- Closes the back of a contrast injector's head, behind a hand knob.
- Datum: ram axis and the rear face of an inner steel plate; distances run backward.
- The plate has M3 threads at x 0, y 30 and at x ±26, y -12.
- Barrel cover: 110 mm outside, 104 inside, rear edge at 6.7 mm. Below, it narrows through hollow curves of 20 mm radius to a skirt 90 mm wide that ends at y -40, where a separate lower box begins.
- Knob: a disc of 86 mm whose near face is at 26 mm, and a turning hub of 20 mm that passes through to the screw.
- A potentiometer, 22 mm across, centred at y -40, reaches back to 19 mm.
- No screw should show.
- Near live electronics, so flame-retardant; disinfectant, knocks against door frames. 150 a year.

The cap must meet a barrel with a skirt, clear a sensor and reach a plate deep inside. At 150 a year a mould with such long cores costs too much, so it is printed in a tough UL 94 V-0 resin, filled and painted against disinfectant.

The wall is 3 mm and the rear edge is rounded 12 mm for the door frames. The cap ends 1 mm short of the knob and leaves 3 mm behind the potentiometer. A 22 mm hole clears the knob's hub.

Three 10 mm bosses run forward to the steel plate. Their M3 heads sit 20 mm deep with 4.5 mm of resin under them, and all lie within the knob's 43 mm radius, so the knob hides them.

A lip of 103.5 mm diameter slides 5.7 mm into the barrel cover and centres the two. It spans 240 degrees, because the round bore ends where the skirt begins.

The part in build123d (millimetres):

```python
"""Rear cap. The ram axis is z; z = 0 is the cap's own rear face and z runs forward, so the steel plate's rear face lies at REAR_PLATE_Z = 24.96."""

from build123d import *

UP, DOWN = (0, 0, 1), (0, 0, -1)
STANDING = (Align.CENTER, Align.CENTER, Align.MIN)
CLEAR = {3: 3.4, 4: 4.5, 5: 5.5, 6: 6.6, 8: 9}
PLATE = 3.04


def mirrored(*points):
    """Each point and its twin on the other side of x = 0."""
    return [(side * x, *rest) for x, *rest in points for side in (1, -1)]


def at_z(z, points):
    return [(x, y, z) for x, y in points]


BARREL_D = 110
COVER_WALL = 3
CAP_L = 18
CAP_EDGE = 12
BOX_HALF = 45
SEAM_Y = -40
SKIRT_R = 20
KNOB_HUB_D = 20
BLOCK_Z = 78
REAR_SPACER = 50
REAR_PLATE_Z = BLOCK_Z - REAR_SPACER - PLATE
CAP_SCREWS, CAP_BOSS_D, CAP_LIP = [(0, 30), *mirrored((26, -12))], 10, 6


def pointing(points, way):
    return [Location(Plane(p, z_dir=way)) for p in points]


def drill(points, way, d, depth):
    with Locations(*pointing(points, way)):
        Cylinder(d / 2, depth, align=STANDING, mode=Mode.SUBTRACT)


def boss(points, way, d, length):
    with Locations(*pointing(points, way)):
        Cylinder(d / 2, length, align=STANDING)


def disc(d, z0, z1, mode=Mode.ADD):
    with Locations((0, 0, z0)):
        Cylinder(d / 2, z1 - z0, align=STANDING, mode=mode)


def near(sketch, *points):
    return [sketch.vertices().sort_by_distance((*p, 0))[0] for p in points]


def half_section(*points):
    """Half the section of a turned piece from (diameter, z) corners; a third size chamfers the corner, or rounds it if negative."""
    with BuildSketch(Plane.XZ) as section:
        with BuildLine():
            Polyline(*[(d / 2, z) for d, z, *_ in points], close=True)
        make_face()
        for d, z, size in (p for p in points if len(p) == 3):
            (chamfer if size > 0 else fillet)(near(section, (d / 2, z)), abs(size))
    return section.sketch


def barrel_outline(wall=0, low=SEAM_Y):
    """The barrel with the short skirt that meets the lower box."""
    with BuildSketch() as outline:
        Circle(BARREL_D / 2 - wall)
        Rectangle(2 * (BOX_HALF - wall), BARREL_D, align=(Align.CENTER, Align.MAX))
        fillet(near(outline, *mirrored((BOX_HALF, SEAM_Y))), SKIRT_R + wall)
        with Locations((0, low)):
            Rectangle(BARREL_D, BARREL_D, align=(Align.CENTER, Align.MAX), mode=Mode.SUBTRACT)
    return outline.sketch


def rear_cap_body(wall=0):
    with BuildPart() as body:
        extrude(Pos(0, 0, wall) * barrel_outline(wall, SEAM_Y - 20), amount=CAP_L - wall, dir=UP)
        fillet(body.faces().sort_by(Axis.Z)[0].edges().group_by(Axis.Y)[1:][0] + body.faces().sort_by(Axis.Z)[0].edges().filter_by(GeomType.CIRCLE), CAP_EDGE - wall)
        split(bisect_by=Plane.XZ.offset(-SEAM_Y), keep=Keep.BOTTOM)
    return body.part


lip = BARREL_D - 2 * COVER_WALL - 0.5
rim = half_section((lip - 4, CAP_L - 3), (lip + 2, CAP_L - 6), (lip + 2, CAP_L), (lip, CAP_L), (lip, CAP_L + CAP_LIP, 0.8), (lip - 4, CAP_L + CAP_LIP))
with BuildPart() as cap:
    add(rear_cap_body())
    add(rear_cap_body(COVER_WALL), mode=Mode.SUBTRACT)
    revolve(Rot(0, 0, -30) * rim, Axis.Z, 240)
    boss(at_z(REAR_PLATE_Z, CAP_SCREWS), DOWN, CAP_BOSS_D, REAR_PLATE_Z - 1)
    drill(at_z(0, CAP_SCREWS), UP, CLEAR[3], REAR_PLATE_Z)
    drill(at_z(0, CAP_SCREWS), UP, 6.4, REAR_PLATE_Z - 4.5)
    disc(KNOB_HUB_D + 2, 0, COVER_WALL, Mode.SUBTRACT)

result = cap.part
```
